- Clamps a bearing's inner ring onto a robot joint's output hub, and carries the gear's flexible cup on its other side.
- Datum z = 0: underside, on the bearing.
- Below: a hub 40 mm across, whose top lies at z = -0.09. Round it, the ring's shim reaches z = 0 and is 45.6 mm across.
- Centre: a hub nose 10.99 mm across passes through.
- Above, at z = 3.5: the cup's boss, 27.2 mm across. The thin diaphragm round it flexes and must touch nothing.
- Six M5 screws on a 19 mm circle go through cup and disc into the hub.
- It is lowered in through a 47 mm throat.
- Loads: 70 N·m peak torque; the ring needs an estimated 8.2 kN of clamping at the peak tilting moment of 107 N·m.
- Runs in grease.
- 1,200 a year.

The disc works as a stiff spring. Its rim meets the shim first, and the M5 screws then pull its middle down 0.09 mm onto the hub. That bend presses the ring with an estimated 10 kN, above the 8.2 kN asked, and the force depends on a measured height and not on screw torque. It is still to be tested.

Steel is needed for that force in so thin a piece. I turn it from tempered 42CrMo4 bar, so no heat treatment follows to warp it, and drill it in a jig.

At 46 mm across it covers the shim and passes the 47 mm throat with 0.5 mm all round. The middle is 3.5 mm thick under the cup's boss. Outside that the disc drops to 2.8 mm, which leaves 0.7 mm free under the diaphragm. The 11.1 mm bore clears the nose, which is left to centre the cup. The six holes are 5.3 mm.

The part in CadQuery (millimetres):

```python
"""Large clamp disc."""

import cadquery as cq

BOND = 0.1  # by which the disc's bore is wider than the cup's, to clear the nose; nothing is bonded here
CLAMP_RELIEF = 0.7  # under the flexspline's diaphragm

roller_bore = 40
cup_boss = 27.2
cup_bore = 11
cup_screw = 5
cup_screws = 6
cup_screw_r = 9.5
clamp_t = 3.5
clamp_r = roller_bore / 2 + 3

rim, boss, bore, rim_t = clamp_r, cup_boss / 2, (cup_bore + BOND) / 2, clamp_t - CLAMP_RELIEF
chamfer = 0.3

disc = (
    cq.Workplane("XZ")
    .polyline([
        (bore, 0),
        (rim, 0),
        (rim, rim_t - chamfer),
        (rim - chamfer, rim_t),
        (boss + 1, rim_t),
        (boss, clamp_t),
        (bore, clamp_t),
    ])
    .close()
    .revolve(360, (0, 0), (0, 1))
    .faces(">Z")
    .workplane(origin=(0, 0, 0))
    .polarArray(cup_screw_r, 0, 360, cup_screws)
    .hole(cup_screw + 0.3)
)

result = disc
```
